- Sheet for the stator of a small three-phase generator that measures a motor's speed; 20 sheets make a 10 mm stack
- Inside it turns a six-pole magnet ring, 31 mm across its sleeve, at up to 4,000 rpm
- Winding: 360 turns a phase of 0.315 mm wire, in coils that span three slots, 18 slots in all; 0.25 mm film lines each slot
- Outside: a carrier bored 58 mm, with a keyway 4 mm wide reaching to 30.8 mm from the axis. The stack is glued in.
- The signal's phase must hold within about 0.1 degree of the carrier
- 160,000 sheets a year

The angle matters most here, so each sheet has its own tongue. It is 3.9 mm wide in the 4 mm keyway, and 0.05 mm of play either way at 30 mm radius is 0.1 degree. The outside is 57.9 mm, which leaves room for glue but also lets the stack lie 0.05 mm off centre. Together that would be 0.1 mm at the tongue, or 0.2 degree, so a mandrel through the bore must centre the stack in the carrier while the glue sets.

The bore is 32 mm, for a 0.5 mm air gap. Eighteen slots share 2,160 wire sides, or 120 each. That is 9.4 mm² of copper, about a third of the lined slot, which is easy to wind with fine wire.

The slots are pear-shaped, with a 2.2 mm radius at the floor and 0.8 mm near the mouth, so the film folds round without sharp creases. The mouth is 1.2 mm wide. Teeth are 2.8 mm wide, with 4 mm of yoke behind the slots.

M400-50A, 0.5 mm thick, is punched in a progressive die.

The part in CadQuery (millimetres):

```python
"""Tacho lamination."""

import math
import cadquery as cq

SHEET = 0.5
TACHO_D = 57.9
TACHO_BORE = 32
TACHO_SLOTS = 18
TACHO_SLOT_FROM = 17
TACHO_SLOT_TO = 25
TACHO_TOOTH = 2.8
TACHO_MOUTH = 1.2
TACHO_TIP_R = 0.8
TACHO_FLOOR_R = 2.2
TACHO_KEYWAY_W, TACHO_KEYWAY_TO = 4, 30.8  # the carrier's keyway; a tongue on each sheet clocks the centred stack to it within 0.1 degree


def slope(degrees):
    return math.tan(math.radians(degrees))


def mirrored(corners):
    """One side of a slot or rib and its mirror image, as one outline."""
    return [(u, -v) for u, v in corners] + list(reversed(corners))


def slot_half(radius, slots, tooth):
    """Half the width of a slot between teeth with parallel flanks."""
    return radius * slope(180 / slots) - tooth / 2 / math.cos(math.pi / slots)


TACHO_SLOT = mirrored([
    (TACHO_BORE / 2 - 1, TACHO_MOUTH / 2),
    (TACHO_SLOT_FROM, TACHO_MOUTH / 2),
    (TACHO_SLOT_FROM, slot_half(TACHO_SLOT_FROM, TACHO_SLOTS, TACHO_TOOTH)),
    (TACHO_SLOT_TO, slot_half(TACHO_SLOT_TO, TACHO_SLOTS, TACHO_TOOTH)),
])

slot = (
    cq.Workplane("XY")
    .polyline(TACHO_SLOT).close()
    .extrude(SHEET)
    .edges("|Z")
    .filter(lambda e: e.Center().x < TACHO_SLOT_TO - 1 and abs(e.Center().y) > TACHO_MOUTH)
    .fillet(TACHO_TIP_R)
    .edges("|Z")
    .filter(lambda e: e.Center().x > TACHO_SLOT_TO - 0.01)
    .fillet(TACHO_FLOOR_R)
)

tongue = (
    cq.Workplane("XY")
    .box(TACHO_KEYWAY_W, TACHO_KEYWAY_W - 0.1, SHEET, centered=(True, True, False))
    .edges("|Z").fillet(0.4)
    .translate((TACHO_KEYWAY_TO - 0.3 - TACHO_KEYWAY_W / 2, 0, 0))
)

lamination = (
    cq.Workplane("XY")
    .circle(TACHO_D / 2)
    .circle(TACHO_BORE / 2)
    .extrude(SHEET)
    .union(tongue)
)

for k in range(TACHO_SLOTS):
    lamination = lamination.cut(slot.rotate((0, 0, 0), (0, 0, 1), k * 360 / TACHO_SLOTS))

result = lamination
```
